- Job: where a robot's harness leaves the turning base joint, something must grip six leads. The twist of ±165° is then taken up below and does not pull on the plugs above.
- Seat: a bore of Ø44 H7, 10 mm deep, in an aluminium hood. A ledge with a Ø39 opening lies under it.
- Leads, from the bore's centre (x, y, diameter): (−11, 4, 9), (11, 4, 9), (−4.5, 12, 7), (4.5, 12, 7), (0, −8, 19), (0, 4, 4).
- The leads come with their plugs already on, and the plugs are larger than the leads.
- Dust and spatter should not fall through. Some grease may reach it.
- A dealer must be able to take it out and put it back by hand.
- Need: 400 a year.

Plugs cannot pass the holes, so each lead has to go in sideways. A slit rubber disc does that in one piece. NBR stands the grease, and laser cutting from 10 mm plate needs no mould at 400 a year.

The disc is cut 4% larger than its bore, 45.8 mm against 44. Pressing it in takes 5.5 mm off its circumference. The five slits that reach the rim are 0.6 mm wide and use up 3 mm of that, so they close and the rest grips the leads.

The small 4 mm hole sits just 0.5 mm from the 19 mm one. Its slit therefore runs into that hole rather than to the rim. The other holes keep at least 2 mm of rubber between them. The thickness fills the seat, flush with the hood.

CAD program (FreeCAD, mm):

```python
"""J1 grommet."""

import math
import FreeCAD as App
import Part
from FreeCAD import Vector

TRUNK_D = 19  # the arm's harness: twelve loose leads of 4 to 6 mm in a spatter sleeve
GROMMET_T, GROMMET_SQUEEZE, GROMMET_SLIT = 10, 0.04, 0.6  # slit rubber discs that grip the leads
J1_LEADS = [(-11, 4, 9), (11, 4, 9), (-4.5, 12, 7), (4.5, 12, 7), (0, -8, TRUNK_D), (0, 4, 4)]  # place and diameter: power and signal of J1 and J2, the arm's trunk, earth
HOOD_SEAT = 44  # the hood covers the J1 tube, and grips the leads to the turret in its grommet


def grommet(bore, leads):
    """A disc that is squeezed into a bore; each lead is laid in sideways, through a slit to the rim or to the hole beside it."""
    d = bore * (1 + GROMMET_SQUEEZE)
    disc = Part.makeCylinder(d / 2, GROMMET_T)
    for x, y, lead in leads:
        way, length = (math.degrees(math.atan2(y, x)), d / 2) if math.hypot(x, y) > lead else (-90, 2 * lead)
        hole = Part.makeCylinder(lead / 2, GROMMET_T + 2, Vector(0, 0, -1))
        slit = Part.makeBox(length, GROMMET_SLIT, GROMMET_T + 2, Vector(0, -GROMMET_SLIT / 2, -1))
        tool = hole.fuse(slit)
        tool.Placement = App.Placement(Vector(x, y, 0), App.Rotation(Vector(0, 0, 1), way))
        disc = disc.cut(tool)
    return disc.removeSplitter()


result = grommet(HOOD_SEAT, J1_LEADS)
Part.show(result)
```
